Our generator set's alternator has one bearing; the engine's flywheel carries the rotor's other end. I need the fixed housing that joins the two machines and lets the cooling air out at both sides.

From the engine's face, in mm: its SAE 0 housing has a bore of 647.7 and sixteen M12 on 679.5. The alternator's end ring lies 260 behind, with a bore of 704 and eight M12 on 732. A fan of 640 turns between 95 and 205. The housing is slid on over the fan and over coupling discs of 571.4. The rotor's air gap is only 3.

About 1 m³/s of air leaves (35 kW at 30 K). A guard plate of 205 x 610 with four M6 screws closes each outlet, 398 from the axis. Before that, a fitter must put in the engine-side M12 x 40 bolts through it.

A short circuit sends about 25 kN m through the housing. Sixty a year.

Inside, this housing is 768 mm wide, but its end openings are only 680 and 612. A solid pattern could not form that without a large core. I cast it in iron by the full-mould method, with a foam pattern that burns away in the sand.

Both spigots are turned in line, because they centre the stator round the rotor. At 647.6 and 703.86 mm they can shift by 0.05 + 0.07 = 0.12 mm, little against a 3 mm air gap. The end openings pass the fan and the discs with 20 mm all round.

Each side has an outlet of 181 x 556 mm. Together they offer 0.2 m², so the air leaves at about 5 m/s, not counting what the guards' bars cover. The front flange is 22 mm thick and leaves 73 mm to the fan; an M12 x 40 bolt with its head needs 48.

Crowned walls, 12 mm thick in the middle, join the ends above and below the outlets. The 25 kN m put 30 kN into each, about 3 N/mm² in shear.

The part in FreeCAD (millimetres):

```python
"""Adaptor. Fan housing with an air outlet on each side. SAE 0 adaptor: spigot 647.6, sixteen holes on 679.5."""

import math
import FreeCAD as App
import Part
from FreeCAD import Vector

SAE_BORE, SAE_CIRCLE, SAE_BOLTS, SAE_OUTSIDE = 647.7, 679.5, 16, 712
BARREL_R = 390
BARREL_X1 = -260
END_RING_R = 352
END_CIRCLE = 732
END_SCREWS = 8
SPIGOT_L = 5
SPIGOT_R, ADAPTOR_FLANGE_T = END_RING_R - 0.07, 22
OUTLET_X0, OUTLET_X1, OUTLET_HALF_W, OUTLET_HALF_H, OUTLET_CROWN = -235, -30, 398, 305, 424
GRILLE_SCREWS = [(x, z) for x in (-85, 85) for z in (-293, 293)]
X, Y, Z = Vector(1, 0, 0), Vector(0, 1, 0), Vector(0, 0, 1)
SIDES = (-1, 1)


def polar(r, degrees):
    return r * math.cos(math.radians(degrees)), r * math.sin(math.radians(degrees))


def circle_of(d, count, start=0):
    return [polar(d / 2, start + 360 * i / count) for i in range(count)]


def drill(a, b, d, centres):
    """Cylinders along X from a to b, at centres (y, z)."""
    return [Part.makeCylinder(d / 2, b - a, Vector(a, y, z), X) for y, z in centres]


def turned(profile, way=X, at=Vector(0, 0, 0)):
    """A profile of (along, radius) or (along, radius, fillet), revolved. Filleted corners are square."""
    points = [at + way * c[0] + Z * c[1] for c in profile]
    corners = []
    for i, p in enumerate(points):
        r = profile[i][2] if len(profile[i]) > 2 else 0
        back = (points[i - 1] - p).normalize()
        ahead = (points[(i + 1) % len(points)] - p).normalize()
        middle = p + (back + ahead) * (r * (1 - math.sqrt(0.5)))
        corners.append((p + back * r, middle, p + ahead * r, r))
    edges = []
    for i, (start, middle, end, r) in enumerate(corners):
        edges.append(Part.makeLine(corners[i - 1][2], start))
        if r:
            edges.append(Part.Arc(start, middle, end).toShape())
    return Part.Face(Part.Wire(edges)).revolve(at, way, 360)


def blind(way, d, depth, mouths):
    """Tapped holes into the part along way; the drill goes three pitches deeper."""
    pitch = PITCH[d]
    r, end = (d - pitch) / 2, depth + 3 * pitch
    profile = [(0, 0), (0, d / 2), (depth, d / 2), (depth, r), (end, r), (end + 0.6 * r, 0)]
    return [turned(profile, way, mouth) for mouth in mouths]


PITCH = {6: 1, 8: 1.25, 10: 1.5, 12: 1.75, 16: 2, 20: 2.5}
END_HOLES = circle_of(END_CIRCLE, END_SCREWS, 180 / END_SCREWS)


def outlet_section(x0, x1, inset, half_w):
    h, crown = OUTLET_HALF_H - 2 * inset, OUTLET_CROWN - inset
    edges = []
    for s in SIDES:
        a, b = Vector(x0, s * half_w, s * h), Vector(x0, -s * half_w, s * h)
        edges.append(Part.Arc(a, Vector(x0, 0, s * crown), b).toShape())
        edges.append(Part.makeLine(b, Vector(x0, -s * half_w, -s * h)))
    return Part.Face(Part.Wire(edges)).extrude(X * (x1 - x0))


mid, r, t = (OUTLET_X0 + OUTLET_X1) / 2, BARREL_R + 4, ADAPTOR_FLANGE_T
rear, front, bore = BARREL_X1 - SPIGOT_L, (SAE_BORE - 0.1) / 2, END_RING_R - 12

part = turned([(rear, 0), (rear, SPIGOT_R - 1), (rear + 1, SPIGOT_R), (BARREL_X1, SPIGOT_R), (BARREL_X1, r),
               (-12, r, 5), (-12, SAE_OUTSIDE / 2 + 5, 5), (0, SAE_OUTSIDE / 2 + 5),
               (0, front), (SPIGOT_L - 1, front), (SPIGOT_L, front - 1), (SPIGOT_L, 0)])
part = part.fuse(outlet_section(OUTLET_X0, OUTLET_X1, 0, OUTLET_HALF_W)).removeSplitter()
part = part.cut(outlet_section(OUTLET_X0 + 10, OUTLET_X1 - 10, 12, OUTLET_HALF_W - 14))

w, h = OUTLET_X1 - OUTLET_X0 - 24, 2 * OUTLET_HALF_H - 54
window = Part.makeBox(w, 2 * OUTLET_HALF_W, h, Vector(mid - w / 2, -OUTLET_HALF_W, -h / 2))
window = window.makeFillet(12, [e for e in window.Edges if abs(e.Length - 2 * OUTLET_HALF_W) < 0.01])
part = part.cut(window)

part = part.cut(turned([(rear, 0), (rear, bore), (BARREL_X1 + t, bore), (BARREL_X1 + t, BARREL_R - 10, 4),
                        (-t, BARREL_R - 10, 6), (-t, 306), (SPIGOT_L, 306), (SPIGOT_L, 0)]))

holes = drill(BARREL_X1, BARREL_X1 + t, 13.5, END_HOLES)
holes += drill(-t, 0, 13.5, circle_of(SAE_CIRCLE, SAE_BOLTS, 180 / SAE_BOLTS))
for s in SIDES:
    holes += blind(Y * -s, 6, 12, [Vector(mid + x, s * OUTLET_HALF_W, z) for x, z in GRILLE_SCREWS])

result = part.cut(holes).removeSplitter()
Part.show(result)
```
